Rear half of the case of a 100 A, 400 V, four-pole breaker. 40,000 a year. X from the second pole, Y from mid-height, Z from the earthed plate behind, in mm.
- Poles: X -25, 0, 25, 50; 25 kA arc, chute 19.6 wide.
- Cover: meets at Z 40, with ribs 1.4 wide and 3 deep; four tapping screws 2.9 from the front, X -33 and 58, Y -18 and 15, enter 9 deep.
- Bars, 16 x 2.5, on Z 3: M3 screws from behind at Y 32 and -32.5.
- Terminals: bar top at Z 23, Y ±56.5; lugs 17 wide; M8 nuts, 13 x 6.8, 10 N m.
- Journals laid in from the front: crossbar 10 at Y -8, Z 19; trip bar 6 at Y -33, Z 32.
- Toggle frame at X 0: 21.8 wide, Y -35 to 18.5; M3 screws at X ±5, Y -16.9, 0.9.
- M4 mounting screws: X ±12.5, Y ±56.
- Insulating film behind: 98 x 98 x 0.5.
- Room: 104 wide.

A 25 kA arc burns right beside these walls. A thermoplastic would soften there, so the base is glass polyester (BMC), pressed in a mould.

Four chambers, 20.7 mm wide at a pitch of 25 mm, leave partitions of 4.3 mm at the seam. Round the toggle frame the chamber widens to 22.8 mm, and the partitions beside it thin to 3.2 mm. Grooves in their tops take the cover's ribs, which keep arc gas and creeping current out of the next pole.

At each terminal a slot 16.3 mm wide holds the bar against the 10 N m, and a hexagon pocket traps the nut, so the installer needs one key, from the front. The journals' seats are open at the seam, so that crossbar and trip bar drop in.

The partitions rise 8 mm above the seam round the mounting screws, which shields these earthed screws from the terminals. Behind, the bar screws are countersunk under a recess 0.5 mm deep, and the film lies flush in it.

CAD program (build123d, mm):

```python
"""Breaker base."""

import math
from build123d import *

def turned(point, angle, about=(0, 0)):
    """A point of a lever, given from its pivot, once the lever has turned by angle and its pivot lies at about."""
    c, s = math.cos(math.radians(angle)), math.sin(math.radians(angle))
    return (about[0] + c * point[0] - s * point[1], about[1] + s * point[0] + c * point[1])


def swung(point, angle, about):
    """Where a point gets to by turning about another."""
    return turned((point[0] - about[0], point[1] - about[1]), angle, about)


def shifted(places, by):
    return [(x + by[0], y + by[1]) for x, y in places]


def heading(a, b):
    return math.degrees(math.atan2(b[1] - a[1], b[0] - a[0]))


def elbow(a, first, b, second):
    """Where two links from a and from b meet, on the right of the line from a to b."""
    span = math.dist(a, b)
    spread = math.degrees(math.acos((first**2 + span**2 - second**2) / (2 * first * span)))
    return turned((first, 0), heading(a, b) - spread, a)


DRAFT = 0.6
SHUT_OFF = 4  # the lean of an opening in which the halves of a mould shut on each other
POLE_PITCH = 25
POLES = [POLE_PITCH * k for k in (-1, 0, 1, 2)]
PHASES, NEUTRAL = POLES[:3], POLES[3]
PARTITIONS = [x + POLE_PITCH / 2 for x in PHASES]
CASE_W, CASE_H, CASE_X, CASE_CORNER = 4 * POLE_PITCH, 130, POLE_PITCH / 2, 2
FLOOR = 3
SEAM = 40
SHOULDER = 57
ROOF = 3
CHAMBER_W, CHAMBER_H, BAY_W = 20.7, 93.2, 22.8
POCKET_W = 17.8
POCKET_L = 24
TERMINAL_Y = 56.5
PAD_TOP = 23
MOUNT_Y = 56
MOUNT_HOLES = [(x, y) for x in PARTITIONS for y in (MOUNT_Y, -MOUNT_Y)]
CHAMBERS, TERMINALS = [(x, 0) for x in POLES], [(x, y) for x in POLES for y in (TERMINAL_Y, -TERMINAL_Y)]
CASE_SCREWS = [(x, y) for x in (-33, 58) for y in (-18, 15)]
LAPS, LAP_T, LAP_H = [(21, 51), (-51, -38.5)], 1.4, 3  # where ribs of the cover enter the base's partitions
TOWER_L, TOWER_TOP = 8, 48  # the base's partitions rise round the mounting screws
WIRE_WAY_Y = 1
WIRE_WAY_W = 14
BACK_FILM_H = 98
BACK_FILM_T = 0.5
BAR_T = 2.5
BAR_W = 16
BAR_BEND = 2
SHELF = PAD_TOP - BAR_T
LINE_RISER_Y = 44.75
LINE_SCREW_Y = 32
LOAD_SCREW_Y = -32.5
CROSSBAR_AT = (-8, 19)
JOURNAL_D = 10
OPENING = 28.6
LINK_PIN = (16.4, 4.4)
HEEL_X = 17
HEEL_L = 12
HEEL_TOE = turned((-3, 0), -OPENING, (-HEEL_L, 0))
ARC_Z = 15
ARC_W = 16.6
VENT_T, VENT_Y, VENT_Z = 1.5, LINE_RISER_Y - BAR_T / 2 - 0.1, (FLOOR + BAR_T + BAR_BEND, SHOULDER - ROOF)  # its back covers the line bar's riser
CHEEK_Y = (24.2, VENT_Y - VENT_T - 0.05)
CRADLE_AT = (14, 38.2)
TOGGLE_AT = (1.8, 53.7)
UPPER_L = 21
LOWER_L = 11
TOGGLE_SWING = 34.2
OVERTRAVEL = 1.5
SIDE_Y = (-35, 18.5)
FORK_W = JOURNAL_D + 0.8
FOOT_W = 7
FOOT_SCREW_X = 5
FOOT_Y = [CROSSBAR_AT[0] + side * (FORK_W + FOOT_W) / 2 for side in (-1, 1)]
FOOT_SCREWS = [(side * FOOT_SCREW_X, y) for side in (-1, 1) for y in FOOT_Y]
LINK_PIN_AT, TOGGLE_OFF = turned(LINK_PIN, OPENING, CROSSBAR_AT), swung(TOGGLE_AT, OVERTRAVEL, CRADLE_AT)
KNEE_AT = elbow(TOGGLE_OFF, UPPER_L, LINK_PIN_AT, LOWER_L)
UPPER_ANGLE = heading(TOGGLE_OFF, KNEE_AT)
FOLDED, STRAIGHT = UPPER_ANGLE - OVERTRAVEL, UPPER_ANGLE - OVERTRAVEL + TOGGLE_SWING  # the upper links at their two stops in the latched cradle
BACK_SWING, CLOSING = (heading(CROSSBAR_AT, LINK_PIN_AT) - heading(CROSSBAR_AT, elbow(CROSSBAR_AT, math.hypot(*LINK_PIN), turned((UPPER_L, 0), a, TOGGLE_AT), LOWER_L))
                       for a in (FOLDED, STRAIGHT))
TRIP_AT = (-33, 32)
TRIP_D = 6
TRIP_SWING = 10
TRIP_ARM_X = 7
TRIP_BUTTON_AT = (PHASES[2] + TRIP_ARM_X, -18)  # X and Y
MAGNET_T = 2
MAGNET_W = 19
MAGNET_Z = (9, 18)
LEAF_T = 0.1
ARMATURE_AT = (-31.25, 7.5)
TRIP_SPRING_AT, TRIP_SPRING = (NEUTRAL - TRIP_ARM_X, -18), dict(wire=0.35, outer=4, coils=7, fitted=9, free=12)  # X and Y
CUT = Mode.SUBTRACT


def oblong(w, h, at=(0, 0), r=0):
    with BuildSketch() as sketch:
        with Locations(at):
            RectangleRounded(w, h, r) if r else Rectangle(w, h)
    return sketch.sketch


def discs(d, *places):
    with BuildSketch() as sketch:
        with Locations(*(places or [(0, 0)])):
            Circle(d / 2)
    return sketch.sketch


def hexagon(flats, rotation=0):
    with BuildSketch() as sketch:
        RegularPolygon(flats / 2, 6, major_radius=False, rotation=rotation)
    return sketch.sketch


def repeated(shape, places):
    with BuildSketch() as sketch:
        with Locations(*places):
            add(shape)
    return sketch.sketch


def outline(points, r=0):
    """A polygon with corners of radius r; a third number gives a corner a radius of its own."""
    if sum(a[0] * b[1] - a[1] * b[0] for a, b in zip(points, [*points[1:], points[0]])) < 0:
        points = points[::-1]
    with BuildSketch() as sketch:
        Polygon(*[p[:2] for p in points], align=None)
        for p in points:
            if radius := p[2] if len(p) > 2 else r:
                fillet(sketch.vertices().sort_by_distance((p[0], p[1], 0))[0], radius)
    return sketch.sketch


def pad(sketch, start, end, draft=0, mode=Mode.ADD, plane=Plane.XY):
    """Extrudes a sketch from one height over the plane to another; with draft it narrows on the way."""
    foot = Plane(plane.offset(start).origin, z_dir=plane.z_dir * (end - start))
    solids = extrude(plane.offset(start) * sketch, abs(end - start), dir=foot.z_dir, mode=Mode.PRIVATE).solids()
    if draft:
        solids = [solid.draft(solid.faces().sort_by(Axis(foot.origin, foot.z_dir))[1:-1], foot, draft) for solid in solids]
    add(solids, mode=mode)


def across(sketch, width, x=0, mode=Mode.ADD):
    """Extrudes a side view, drawn as (Y, Z), over a width about x."""
    extrude(Plane.YZ.offset(x - width / 2) * sketch, width, dir=(1, 0, 0), mode=mode)


def mirrored(edge):
    """The whole of an outline that is given on the right of its middle line."""
    return outline(edge + [(-x, *rest) for x, *rest in edge[::-1]])


def case_plan():
    x0, x1, y, c = CASE_X - CASE_W / 2, CASE_X + CASE_W / 2, CASE_H / 2, CASE_CORNER
    return outline([(x0 + c, -y), (x1 - c, -y), (x1, c - y), (x1, y - c), (x1 - c, y), (x0 + c, y), (x0, y - c), (x0, c - y)])


def bay_plan():
    """The side plates of the toggle stand in this widening of their pole."""
    return oblong(BAY_W, SIDE_Y[1] - SIDE_Y[0] + 1, (0, sum(SIDE_Y) / 2))


def barrier_grooves(play=0):
    """Phase barriers slide into the ends of the partitions."""
    return repeated(oblong(2.8 + play, 6 + play), [(x, side * CASE_H / 2) for x in PARTITIONS for side in (-1, 1)])


def laps(play=0):
    """They keep arc gas and creeping current out of the next pole"""
    return Sketch() + [oblong(LAP_T + play, y1 - y0 + play, (x, (y0 + y1) / 2), 0.5) for x in PARTITIONS for y0, y1 in LAPS]


def vent_ledges(y):
    """In both corners of each chamber's line end, from y on: the vent plate stands on the low ones and leans on the high ones"""
    end = CHAMBER_H / 2 + 1
    return repeated(oblong(2.8, end - y), [(x + side * (BAR_W / 2 + 1.9), (y + end) / 2) for x in POLES for side in (-1, 1)])


def seat(at, d):
    """A journal's seat in a partition, open toward the seam."""
    r, lean = d / 2 + 0.1, (SEAM - at[1]) * math.tan(math.radians(DRAFT))
    return discs(2 * r, at) + outline([(at[0] - r, at[1]), (at[0] + r, at[1]), (at[0] + r + lean, SEAM), (at[0] - r - lean, SEAM)])


def end_wedges():
    """The steel round the mouths of the terminal pockets: above the shelf it drafts the base's ends the other way"""
    draft, lean = ((SEAM - SHELF) * math.tan(math.radians(angle)) for angle in (DRAFT, SHUT_OFF))
    half, foot = (POLES[-1] - POLES[0] + POCKET_W) / 2, CASE_H / 2 - draft
    with BuildPart(mode=Mode.PRIVATE) as wedges:
        for side in (-1, 1):
            across(outline([(side * foot, SHELF), (side * (foot + lean), SEAM), (side * (foot - draft), SEAM)]), CASE_W, CASE_X)
        pad(Pos(CASE_X, 0) * mirrored([(half, SHELF), (half + lean, SEAM)]), -CASE_H, CASE_H, mode=Mode.INTERSECT, plane=Plane.XZ)
    return wedges.part


with BuildPart() as base:
    pad(case_plan(), SEAM, 0, DRAFT)
    pad(repeated(oblong(CHAMBER_W, CHAMBER_H), CHAMBERS), SEAM, FLOOR, DRAFT, CUT)
    pad(bay_plan(), SEAM, FLOOR, DRAFT, CUT)
    pad(repeated(oblong(POCKET_W, POCKET_L), TERMINALS), SEAM, PAD_TOP - 0.3, DRAFT, CUT)
    pad(repeated(oblong(BAR_W + 0.3, POCKET_L), TERMINALS), PAD_TOP, SHELF, DRAFT, CUT)  # holds the bar against its screw's torque
    pad(repeated(hexagon(13.3), TERMINALS), SHELF, SHELF - 6.9, DRAFT, CUT)  # each traps an M8 nut
    pad(discs(9, *TERMINALS), SHELF, 2 * FLOOR, DRAFT, CUT)
    pad(repeated(oblong(15, 11, r=2), TERMINALS), 0, FLOOR, DRAFT, CUT)  # cored from behind
    ribs = [(x + side * (ARC_W / 2 + 1.5), CHEEK_Y[0] - 0.8) for x in POLES for side in (-1, 1)]
    pad(repeated(oblong(2.6, 1.5), ribs), FLOOR, ARC_Z - 4, DRAFT)  # locate the arc chutes
    pad(vent_ledges(VENT_Y - VENT_T), FLOOR, VENT_Z[0], DRAFT)
    pad(vent_ledges(VENT_Y), FLOOR, SEAM, DRAFT)
    for x in POLES:  # room for the line bar's bend
        across(outline([(CHAMBER_H / 2 - 1, SHELF - 2.4), (CHAMBER_H / 2 + 1.4, SHELF), (CHAMBER_H / 2 - 1, SHELF)]), BAR_W + 0.2, x, CUT)
    rests = [(x + side * (MAGNET_W + 1) / 2, ARMATURE_AT[0] + LEAF_T / 2 + MAGNET_T + 0.95) for x in PHASES for side in (-1, 1)]
    pad(repeated(oblong(4.6, 2), rests), FLOOR, MAGNET_Z[1], DRAFT)  # each armature rests on two of these
    pad(laps(0.2), SEAM, SEAM - LAP_H - 0.3, DRAFT, CUT)
    for at, d in ((CROSSBAR_AT, JOURNAL_D), (TRIP_AT, TRIP_D)):
        across(seat(at, d), 3 * POLE_PITCH, CASE_X, CUT)
    heel = turned(HEEL_TOE, OPENING - BACK_SWING, CROSSBAR_AT)
    for side in (-1, 1):  # the crossbar's heels land on these
        pad(oblong(5, 5, (side * (HEEL_X - 1), heel[0] + 1)), FLOOR, heel[1], DRAFT)
    spring_foot = TRIP_AT[1] - TRIP_SPRING["fitted"]
    pad(oblong(6, 6, shifted([TRIP_SPRING_AT], (-0.7, 0))[0]), FLOOR, spring_foot, DRAFT)  # carries the trip spring
    pad(discs(3, TRIP_SPRING_AT), spring_foot, spring_foot + 2, 3)
    stop = TRIP_AT[1] - (TRIP_BUTTON_AT[1] + 2 - TRIP_AT[0]) * math.tan(math.radians(TRIP_SWING))
    pad(oblong(6, 4.5, shifted([TRIP_BUTTON_AT], (0.7, 0))[0]), FLOOR, stop, DRAFT)  # stops the trip bar right under the trip button
    for x, y in CASE_SCREWS:
        pad(oblong(6.8, 7, (x + math.copysign(0.3, x), y), 2), FLOOR, SEAM, DRAFT)
    pad(discs(2.5, *CASE_SCREWS), SEAM, SEAM - 11, mode=CUT)
    pad(repeated(oblong(POLE_PITCH - POCKET_W, TOWER_L), MOUNT_HOLES), SEAM, TOWER_TOP, DRAFT)  # keep the earthed screws 9 from the terminals
    pad(discs(5.4, *MOUNT_HOLES), 0, TOWER_TOP, DRAFT, CUT)
    pad(barrier_grooves(), SEAM, SHELF, DRAFT, CUT)
    pad(barrier_grooves(0.2), 0, SHELF, DRAFT, CUT)  # wider behind the parting, so that no step catches a barrier
    add(end_wedges(), mode=CUT)
    for side in (-1, 1):  # way for accessory wires down each flank
        pad(oblong(2, WIRE_WAY_W + 0.8, (CASE_X + side * (CASE_W / 2 + 0.1), WIRE_WAY_Y)), 0, SEAM, DRAFT, CUT)
    pad(oblong(CASE_W, BACK_FILM_H + 0.5, (CASE_X, 0)), 0, BACK_FILM_T, mode=CUT)
    bar_screws = [(x, y) for x in POLES for y in (LINE_SCREW_Y, LOAD_SCREW_Y)]
    with Locations(*[Location((*at, BACK_FILM_T), (180, 0, 0)) for at in bar_screws + FOOT_SCREWS]):
        CounterSinkHole(1.7, 3.36, FLOOR - BACK_FILM_T, 90)

result = base.part
```
